Coolant jet for a lathe tool holder: it swivels in a steel socket, is aimed by hand and then locked. All sizes are from the swivel centre, forward along the socket's axis.
- Socket 15.1 across, open to 3.8 ahead, then flaring to 17.5 at the holder's face, 5 ahead.
- Behind the centre, a 30 degree steel cone must seal against the jet. Coolant arrives behind it at 1.5 to 14 bar.
- A screw head locks the jet with about 1,000 N, 58 degrees off the axis. The head's edge is 6.25 to one side, 4.5 ahead.
- Swing: 15 degrees, but 10 toward the screw.
- Flow: 8 L/min at 1.5 bar.
- 2,000 a year.

A ball seals on a cone at any aim, so the rear is a 15 mm sphere, 0.1 under the socket. Free-machining brass suits it: it turns to a fine finish, resists coolant, and takes the marks itself instead of the steel seat. Everything lies on one axis, so it is turned and drilled from bar and parted off at a small flat behind the ball.

The nose is 10 across. It swings 27 degrees before it meets the socket's edge, and 14 toward the screw head. A 12 mm nose would get only about 3 degrees on that side. It is 12 long, which leaves 7 outside the face to hold while aiming.

A 4.1 bore passes 13.2 mm² × 17.3 m/s × 0.8 = 11 L/min at 1.5 bar. Both its ends are countersunk.

The part in OpenSCAD (millimetres):

```openscad
// Ball nozzle.

$fn = 96;

BREAK = 0.4;
BALL_D = 15;
NOSE_D = 10;
NOSE_L = 12;
ORIFICE_D = 4.1;
ORIFICE_MOUTH = ORIFICE_D + 2 * BREAK;
HEEL_D = ORIFICE_MOUTH + 2 * BREAK;
HEEL = sqrt(pow(BALL_D, 2) - pow(HEEL_D, 2)) / 2;
NOSE_ROOT = sqrt(pow(BALL_D, 2) - pow(NOSE_D, 2)) / 2;

// Ball, from the heel up to the root of the nose
heel_angle = -atan2(HEEL, HEEL_D / 2);
root_angle = atan2(NOSE_ROOT, NOSE_D / 2);
steps = 48;
ball = [
    for (i = [0 : steps])
        let (a = heel_angle + (root_angle - heel_angle) * i / steps)
        BALL_D / 2 * [cos(a), sin(a)]
];

// Nose, with its rim chamfered
nose = [
    [NOSE_D / 2, NOSE_L - BREAK],
    [NOSE_D / 2 - BREAK, NOSE_L]
];

// Orifice, countersunk at both ends
orifice = [
    [ORIFICE_MOUTH / 2, NOSE_L],
    [ORIFICE_D / 2, NOSE_L - BREAK],
    [ORIFICE_D / 2, -HEEL + BREAK],
    [ORIFICE_MOUTH / 2, -HEEL]
];

rotate_extrude()
    polygon(concat(ball, nose, orifice));
```
